Shaft that takes a toy gearbox's torque from a slipping gear to the wheel's axle. Distances in mm along the shaft from the gear's driving face, positive toward the wheel.

- Gear: loose on the shaft, 6.15 bore from -4.7 to 0. Its face has six notches with 45 degree flanks, 0.95 deep, radius 4.2 to 7.2, in a pocket 14.8 across and 2.5 deep. A 10.5 N spring presses it on; it must slip near 0.15 N m.
- Wheel axle: socket 6.95 round with flats 4.70 apart at its mouth, +7.1, narrowing by 0.6 degrees a side, over 20 deep; must hold by itself.
- Spring cap: socket 5.95 round with flats 5.1 apart, from -8.3 to its floor at -11.5; a 2.9 mm thread-forming screw comes through it to -3.4.
- A 20.7 mm gear wheel turns 14.8 off the axis, from +3.5 to +6.
- 85 rpm, dry clutch, indoors. 200,000 a year.

The shaft must both follow the gear and let it go. Its flange, 14.4 mm across and 2 thick, carries six teeth 0.9 mm high with 45 degree flanks at 5.7 mm mean radius. Acetal on acetal, dry, has friction near 0.4, so slip comes at 10.5 x 5.7 x tan 67° = 140 N mm; the spread needs testing.

From there outward, a collar of 8 mm passes the neighbouring gear wheel, which leaves only 14.8 - 10.35 = 4.45 mm of radius. It ends at the axle's mouth as a stop. The end beyond is 7 mm with flats 4.75 apart and the socket's taper, 0.05 over the socket, so it presses in and stays. At 150 N mm its shear is about 4 MPa.

Inward, a 6 mm journal carries the gear, then flats turn the cap. The cap bottoms on the shaft's end, because the shoulder stays 0.2 mm clear of it.

It is moulded, parted at the toothed face. Two core pins meet in the middle: one makes the screw's hole, the other keeps the thick end from sinking.

CAD program (build123d, mm):

```python
"""Output shaft. z runs toward the wheel; the gear's driving face is at z = 18.9 (CLUTCH_Z)."""

import math
from build123d import *

WALL = 1.7
DRAFT = 1.0
SEAT_DRAFT = 0.6
PLAY = 0.2
LARGE_PILOT = 2.3
AXLE_ROOT = 27.7
SHAFT_D = 7
SHAFT_FLATS = 4.75
AXLE_FOOT = AXLE_ROOT - WALL
OUTPUT_Z = 16.4
CLUTCH_R, CLUTCH_Z, CLUTCH_T, CLUTCH_TEETH, CLUTCH_TOOTH = 7.2, 18.9, 2, 6, 0.9  # dry 45 degree flanks, slips at 0.15 N m
SPRING_FITTED = 8
SPIGOT_L = 2.2
STUB_END = 7.4
STUB_FLATS = 5
STUB_D, COLLAR_D, SHAFT_END, SHAFT_CORE_Y = 6, 8, 35, 21
CUT, KEEP, FAR = Mode.SUBTRACT, Mode.INTERSECT, 150
ON_FLOOR = (Align.CENTER, Align.CENTER, Align.MIN)


def slope(angle):
    return math.tan(math.radians(angle))


def inset(points, by):
    """The polygon with every side moved inward."""
    corners = [Vector(p) for p in points]
    turn = math.copysign(1, sum(a.cross(b).Z for a, b in zip(corners, corners[1:] + corners[:1])))
    inward = [Vector(0, 0, turn).cross(b - a).normalized() for a, b in zip(corners, corners[1:] + corners[:1])]
    moved = [c + (m + n) * (by / (1 + m.dot(n))) for c, m, n in zip(corners, inward[-1:] + inward, inward)]
    return [(p.X, p.Y) for p in (moved if turn > 0 else moved[::-1])]


def outline(points, radius=0, by=0):
    with BuildSketch() as sketch:
        Polygon(*inset(points, by), align=None)
        if radius:
            fillet(sketch.vertices(), radius)
    return sketch.sketch


def prism(sketch, z0, z1, draft=DRAFT, mode=Mode.ADD):
    """Extrudes the sketch from z0, where it has its size, to z1; it narrows by the draft, or widens if that is negative."""
    way = Vector(0, 0, z1 - z0)
    solid = Solid.extrude(sketch.face().moved(Pos(0, 0, z0)), way)
    if draft:
        sides = [f for f in solid.faces() if abs(f.normal_at().Z) < 0.5]
        solid = solid.draft(sides, Plane((0, 0, z0), z_dir=way), draft)
    add(solid, mode=mode)


def post(d, z0, z1, draft=DRAFT, mode=Mode.ADD):
    """A round boss or hole, d across at z0, that narrows by the draft toward z1."""
    height = abs(z1 - z0)
    radii = [d / 2, d / 2 - height * slope(draft)][:: 1 if z1 > z0 else -1]
    with Locations((0, 0, min(z0, z1))):
        if draft:
            Cone(*radii, height, align=ON_FLOOR, mode=mode)
        else:
            Cylinder(d / 2, height, align=ON_FLOOR, mode=mode)


def pilot(d, z0, z1, draft=SEAT_DRAFT):
    """A cored hole, d across halfway down, with a lead-in at z0."""
    mouth = d + abs(z1 - z0) * slope(draft)
    post(mouth, z0, z1, draft, CUT)
    post(mouth + 0.6, z0, z0 + math.copysign(0.4, z1 - z0), 45, CUT)


def across(sketch, plane, half=FAR, mode=Mode.ADD):
    """Extrudes a side outline to both sides of its plane."""
    add(Solid.extrude(sketch.face().moved(plane.offset(-half).location), plane.z_dir * 2 * half), mode=mode)


def flatted(d, flats):
    with BuildSketch() as sketch:
        Circle(d / 2)
        Rectangle(flats, 2 * d, mode=KEEP)
    return sketch.sketch


CAP_TOP = OUTPUT_Z - SPRING_FITTED


def clutch_teeth(more, mode):
    """The ring of face teeth by which the output gear turns its shaft."""
    top, tip = CLUTCH_TOOTH + 0.4 + more, CLUTCH_TOOTH + more
    with BuildPart(mode=Mode.PRIVATE) as tooth:
        across(outline([(-top, 0), (tip - top, -tip), (top - tip, -tip), (top, 0)]), Plane.YZ.offset(CLUTCH_R - 1.5), 1.3 + 4 * more)
    with Locations((0, 0, CLUTCH_Z)), PolarLocations(0, CLUTCH_TEETH):
        add(tooth.part, mode=mode)


with BuildPart() as shaft:
    post(2 * CLUTCH_R, CLUTCH_Z, CLUTCH_Z + CLUTCH_T)
    clutch_teeth(0, Mode.ADD)
    post(COLLAR_D, CLUTCH_Z + CLUTCH_T, AXLE_FOOT, SEAT_DRAFT)
    prism(flatted(SHAFT_D, SHAFT_FLATS), AXLE_FOOT, SHAFT_END, SEAT_DRAFT)
    chamfer(shaft.edges().group_by(Axis.Z)[-1], 0.3)
    post(STUB_D + 0.04, CLUTCH_Z, CAP_TOP + SPIGOT_L + PLAY, SEAT_DRAFT)
    prism(flatted(STUB_D - 0.15, STUB_FLATS), CAP_TOP + SPIGOT_L + PLAY, STUB_END, SEAT_DRAFT)
    pilot(LARGE_PILOT, STUB_END, SHAFT_CORE_Y)
    post(LARGE_PILOT + 0.2, SHAFT_END, SHAFT_CORE_Y, SEAT_DRAFT, CUT)

result = shaft.part
```
